This ring joins the turning mast of a lifting arm to the spindle it slews on. The datum is its top face, on the slew axis.

- Spindle: 100 mm in diameter below the datum. Above it, a head of 150 × 16 mm rests on the ring, with eight 13.5 mm holes on a 126 mm circle, the first at 0°.
- Mast flange: lies on the same face around the head, 150.4 mm inside and 310 mm outside, with twelve M12 threads through its 20 mm on a 260 mm circle, the first at 10°.
- Brake disc: stands still 33.5 mm below the datum and is 380 mm across. Nothing that turns may touch it, screw heads included.

The worst load is an overturning moment of 5.7 kN m with about 4.5 kN downward. It works indoors. We need 150 a year.

The moment has to cross from a 260 mm circle to a 126 mm one. On the inner circle the most loaded screw sees about 4 × 5.7 kN m / (8 × 0.126 m) = 23 kN, so its M12 thread runs through the full thickness.

That thickness is 20 mm. The mast's bolts come from below through twelve 13.5 mm holes, and their 12 mm heads bring the stack to 32 mm. This leaves 1.5 mm above the brake disc; with a 25 mm plate the heads would foul it.

S235 plate is enough, cut by laser to a 298 mm ring. Only the bore needs accuracy, because it centres the spindle: it is turned to 100.05 mm and chamfered at both ends.

The model, in build123d:

```python
"""Turntable. Its underside lies on z = 0, so the brief's datum, the top face, is at z = 20."""

import math
from build123d import *

def sin(degrees):
    return math.sin(math.radians(degrees))


def cos(degrees):
    return math.cos(math.radians(degrees))


def ring_of(pcd, count, first=0):
    """Points evenly spaced on a pitch circle."""
    return [(pcd / 2 * cos(first + 360 * k / count), pcd / 2 * sin(first + 360 * k / count)) for k in range(count)]


CLEAR = {3: 3.4, 4: 4.5, 5: 5.5, 6: 6.6, 8: 9, 10: 11, 12: 13.5, 16: 18}
FLANGE_T = 20
FLANGE_PCD = 260
SLEW_SEAL = (100, 125, 12)
SPINDLE_SCREWS = ring_of(126, 8)
TURNTABLE_D = 298
TURNTABLE_BORE = SLEW_SEAL[0] + 0.05
MAST_BOLTS = ring_of(FLANGE_PCD, 12, 10)
HIGH = (Align.CENTER, Align.CENTER, Align.MAX)
X, Y, Z = Vector(1, 0, 0), Vector(0, 1, 0), Vector(0, 0, 1)


def facing(point, way, x_way=None):
    """A place at the point whose z looks along the way."""
    way = Vector(way)
    return Plane(Vector(point), x_way or (Y if abs(way.X) > 0.99 else X - way * way.X), way).location


def on(points, z=0, way=1):
    """Places at the points of a pattern on a level face that looks up (1) or down (-1)."""
    return [facing((x, y, z), Z * way) for x, y in points]


def half_section(*points):
    """The section of a turned piece, from (diameter, z) or (diameter, z, chamfer) in turn."""
    plain, outline = [Vector(p[0] / 2, p[1]) for p in points], []
    for k, point in enumerate(points):
        sides = (plain[k - 1], plain[(k + 1) % len(plain)]) if len(point) > 2 else ()
        outline += [plain[k] + (side - plain[k]).normalized() * point[2] for side in sides] or [plain[k]]
    with BuildSketch(Plane.XZ) as section:
        Polygon(*[(p.X, p.Y) for p in outline], align=None)
    return section.sketch


def holes(places, diameter, depth):
    with Locations(*places):
        Cylinder(diameter / 2, depth, align=HIGH, mode=Mode.SUBTRACT)


with BuildPart() as table:
    revolve(half_section((TURNTABLE_BORE, 0, 1), (TURNTABLE_D, 0), (TURNTABLE_D, FLANGE_T), (TURNTABLE_BORE, FLANGE_T, 1)))
    holes(on(MAST_BOLTS, FLANGE_T), CLEAR[12], FLANGE_T)
    holes(on(SPINDLE_SCREWS, FLANGE_T), 12, FLANGE_T)

result = table.part
```
